Each picking arm of the robot rides along a beam of two aluminium tubes. This part hangs from the beam's front face and carries the arm's tracks.

Datum: beam top, beam front end. The tubes' flush front face reaches 100 mm down. Uprights limit the length to between 105 and 1,500 mm.

On the front it bears:
- a round rail, 58 mm down, with 5.5 mm holes 15 mm above and below that line, every 150 mm from 200 to 1,400;
- an acetal rack, 212 mm down, with M6 threads every 300 mm from 200 to 1,400. It grows with heat.

Along the lower edge, both faces carry steel strips from 227 to 255 mm down. Their slots for M4 are 235 mm down, every 265 mm: from 125 on the front, from 145 on the back.

Rollers press on the strips with 0.8 kN, about 250 mm down, shared by two that run 130 mm apart. Outdoor use; 60 a year.

A single flat plate can hold rail, rack and strips in line, so I use 8 mm 6061-T6, laser-cut, with the threads drilled and tapped in a jig. It welds to the aluminium tubes. It runs from 110 to 1,485 mm and is 254 mm deep.

Four slots of 205 x 22 mm lie over the upper tube and let the weld reach the plate's middle, not only its edges. Five windows of 155 x 32 mm save weight between rail and rack. The rollers bend the plate at the windows with 800 N x 125 mm. If a single 80 mm land took it all, the stress would be 100,000 / (80 x 8² / 6) = 117 MPa. That is just too much: the weld under the lower tube is only 24 mm above the windows' middle, and so near to it 6061-T6 keeps a proof stress of about 115 MPa. But the two rollers are 130 mm apart and the lands 235 mm, so one land takes at most 1 - 65 / 235 = 72% of the load. That makes 85 MPa, which holds.

The rail is held by M4 threads. In its 5.5 mm holes these leave room to line it up. The rack's middle screw has a round hole; the other four have slots 10 mm long, so that the acetal grows both ways from the middle.

The model, in CadQuery:

```python
"""Beam web. y counts from the beam's front end, z from its top; the tubes' front face lies at x = 245."""

import cadquery as cq

CLEAR = {3: 3.4, 4: 4.5, 5: 5.5, 6: 6.6, 8: 9, 10: 11, 12: 13.5, 16: 17.5}  # ISO 273, medium


def grid(us, vs):
    return [(u, v) for u in us for v in vs]


BEAM_X = 245
WEB_T, WEB_Y, WEB_DEPTH = 8, (110, 1485), 254
WEB_WELD_SLOTS, WEB_WINDOWS = grid(range(250, 1400, 335), [-22]), grid(range(305, 1400, 235), [-124])
RAIL_Z = -58
RAIL_HOLES = grid(range(200, 1450, 150), (RAIL_Z - 15, RAIL_Z + 15))
BEAM_RACK_Y = 140
BEAM_RACK_Z = -212
BEAM_RACK_HOLES = range(60, 1300, 300)
WEAR_HOLES = grid(range(125, 1460, 265), [-235])
REAR_WEAR_HOLES = [(sum(WEB_Y) - y, z) for y, z in WEAR_HOLES]

rack_holes = [(BEAM_RACK_Y + y, BEAM_RACK_Z) for y in BEAM_RACK_HOLES]

result = (
    cq.Workplane("YZ", origin=(BEAM_X, 0, 0))
    .moveTo(sum(WEB_Y) / 2, -WEB_DEPTH / 2)
    .rect(WEB_Y[1] - WEB_Y[0], WEB_DEPTH)
    .extrude(WEB_T)
    .edges("|X")
    .fillet(4)
    .pushPoints(WEB_WELD_SLOTS)
    .slot2D(205, 22)
    .cutBlind(WEB_T)
    .pushPoints(WEB_WINDOWS)
    .slot2D(155, 32)
    .cutBlind(WEB_T)
    .pushPoints(RAIL_HOLES)  # M4 in the rail's 5.5 holes leaves room to line it up
    .circle(4 / 2)
    .cutBlind(WEB_T)
    .pushPoints(WEAR_HOLES + REAR_WEAR_HOLES)
    .circle(4 / 2)
    .cutBlind(WEB_T)
    .pushPoints(rack_holes[2:3])
    .circle(CLEAR[6] / 2)
    .cutBlind(WEB_T)
    .pushPoints(rack_holes[:2] + rack_holes[3:])  # the acetal grows from its middle screw
    .slot2D(10, CLEAR[6])
    .cutBlind(WEB_T)
)
```
